A guard over each wheel of a transport robot keeps floor dirt off the electrics; 240 a year, indoors.

Datum: base plate's top under the axle; x outward from the robot's centre, y lengthwise, z up.
- Wheel: 156.5 across, from x 138 to 224, axle at z 41. It can tilt 2° about a point at x 0 on the axle's line.
- Its drive enters from the inside, up to x 134: 112 wide, top at z 80.3, tilting with it. A rubber flap on the drive, x 134 to 135.5, covers the gap round it from the wheel's side, up to z 99.
- Base plate: M4 threads at (152, ±88).
- A lift motor hangs over the guard, from y 59 on toward the robot's end, x 169 to 229, its underside at z 110.8. It comes out before the guard does.
- A sheet closing panel, top at z 37.3, must hang from the guard by M4 screws at (239, ±50), and stay in place when the guard is lifted out.

A safety scanner looks along the robot's side: apart from the fixing for that panel, nothing may pass x 232. Besides that panel, only dirt and a technician's hand load it. We can afford an aluminium mould, with no moving slides.

240 a year carry a simple aluminium mould, so this is one ABS moulding with 2.5 mm walls; below the mould's parting, draft on both faces tapers them from 2.8 mm to 1.9 mm at the foot. The shape follows the wheel: a round top of R84, closed outside, open below.

At 2° the wheel's outer edge rises 7.8 mm. The round top is therefore centred 8 mm above the axle, which leaves about 11 mm over the resting wheel. The lift motor's near edge clears it by 1.5 mm.

The drive's notch is 116 mm wide and 88 high, open downward. At the guard's inner wall the drive rises 4.6 mm, to z 85.

To do without slides, the mould parts at z 41.8, level with the tops of the screw bosses and ledges. Walls have 0.6° of draft away from that line, and a 0.3 mm step hides any mismatch. The notch and all holes open toward the core.

Two long bosses take the screws into the plate. Two ledges, 4.5 mm thick, lie on top of the panel, so the guard lifts off it. The outer wall ends at x 230.8.

CAD program (build123d, mm):

```python
"""Wheel hood. It stands on z = 0 over a wheel, with a notch for the drive. The closing panel, here called the apron, hangs under its two ledges, and stays when it is lifted out."""

import math
from build123d import *

WHEEL_D = 156.5
AXLE_Z = WHEEL_D / 2
HOUSING_H = 66
RISER_T = 7.94
BASE_TOP = AXLE_Z - HOUSING_H / 2 - RISER_T
BEAM_SEAT = 56  # half the drive's width
BRACKET_T = 2.28
HOOD_T, HOOD_R, HOOD_RISE, HOOD_EDGE_R, HOOD_DRAFT = 2.5, 84, 8, 12, 0.6  # the round top's centre stands over the axle by the wheel's rise at full tilt, rounded up
HOOD_INNER, HOOD_OUTER = 131, 230.5  # the shadow on a scanner's view along the side stays narrower than the 70 that it resolves
HOOD_BOSS_D, HOOD_BOSS_L, HOOD_LEDGE_T, HOOD_NOTCH = 10, 10, 4.5, (2 * BEAM_SEAT + 4, 88, 10)
HOOD_SCREWS, HOOD_LEDGES = [(152, y) for y in (-HOOD_R - 4, HOOD_R + 4)], [(HOOD_OUTER + 8.5, y) for y in (-50, 50)]
APRON_Z = BASE_TOP + 35
APRON_TOP = APRON_Z + BRACKET_T
CLEAR = {3: 3.4, 4: 4.5, 5: 5.5, 6: 6.6, 8: 9}  # ISO 273, medium


def sin(degrees):
    return math.sin(math.radians(degrees))


def cos(degrees):
    return math.cos(math.radians(degrees))


HOOD_BOSS_H, HOOD_STEP = APRON_TOP + HOOD_LEDGE_T - BASE_TOP, 0.3
HOOD_PARTING = Plane.XY.offset(HOOD_BOSS_H)  # the mould parts on a step, level with bosses and ledges


def hood_body(shrink, foot):
    """The hood's outside or, shrunk, its room, from that height up; the walls lean in."""
    slope, top = sin(HOOD_DRAFT) / cos(HOOD_DRAFT), 2 * HOOD_R
    middle, parting = AXLE_Z + HOOD_RISE - BASE_TOP, HOOD_BOSS_H
    low, high = [shrink + (z - parting) * slope for z in (foot, top)]
    r = (HOOD_R - shrink - (middle - parting) * slope) * cos(HOOD_DRAFT)
    y, z = r * cos(HOOD_DRAFT), middle + r * sin(HOOD_DRAFT)
    with BuildPart() as body:
        with BuildSketch(Plane.YZ.offset(HOOD_INNER - 1)):
            with BuildLine():
                ThreePointArc((y, z), (0, middle + r), (-y, z))
                Polyline((-y, z), (low - HOOD_R, foot), (HOOD_R - low, foot), (y, z))
            make_face()
        extrude(amount=HOOD_OUTER - HOOD_INNER + 2)
        with BuildSketch(Plane.XZ):
            Polygon((HOOD_INNER + low, foot), (HOOD_OUTER - low, foot), (HOOD_OUTER - high, top), (HOOD_INNER + high, top), align=None)
        extrude(amount=top, both=True, mode=Mode.INTERSECT)
        fillet(body.faces().sort_by(Axis.X)[-1].edges().filter_by(lambda e: e.center().Z > foot + 1), HOOD_EDGE_R - shrink)
    return body.part


def hood_notch():
    half, top = HOOD_NOTCH[0] / 2, HOOD_NOTCH[1]
    with BuildPart() as notch:
        with BuildSketch(Plane.YZ.offset(HOOD_INNER - 1)) as outline:
            Polygon((-half - 3, -1), (half + 3, -1), (half, top), (-half, top), align=None)
            fillet(outline.vertices().group_by(Axis.Y)[-1], HOOD_NOTCH[2])
        extrude(amount=2 * HOOD_T + 1)
    return notch.part


with BuildPart() as hood:
    add(hood_body(0, HOOD_BOSS_H))
    with BuildSketch(HOOD_PARTING) as skirt:
        with Locations(((HOOD_INNER + HOOD_OUTER) / 2, 0)):
            Rectangle(HOOD_OUTER - HOOD_INNER + 2 * HOOD_STEP, 2 * (HOOD_R + HOOD_STEP))
        fillet(skirt.vertices().group_by(Axis.X)[-1], HOOD_EDGE_R + HOOD_STEP)
    extrude(amount=-HOOD_BOSS_H, taper=HOOD_DRAFT)
    for points, turn, depth in ((HOOD_SCREWS, 90, HOOD_BOSS_H), (HOOD_LEDGES, 0, HOOD_LEDGE_T)):
        for x, y in points:
            with BuildSketch(HOOD_PARTING):
                with Locations((x, y - math.copysign(HOOD_BOSS_L / 2, y)) if turn else (x - HOOD_BOSS_L / 2, y)):
                    SlotCenterToCenter(HOOD_BOSS_L, HOOD_BOSS_D, rotation=turn)
            extrude(amount=-depth, taper=HOOD_DRAFT)
    add(hood_body(HOOD_T, -1), mode=Mode.SUBTRACT)
    add(hood_notch(), mode=Mode.SUBTRACT)
    with BuildSketch():
        with Locations(*HOOD_SCREWS, *HOOD_LEDGES):
            Circle(CLEAR[4] / 2 + 0.45)
    extrude(amount=HOOD_BOSS_H, taper=HOOD_DRAFT, mode=Mode.SUBTRACT)

result = hood.part
```
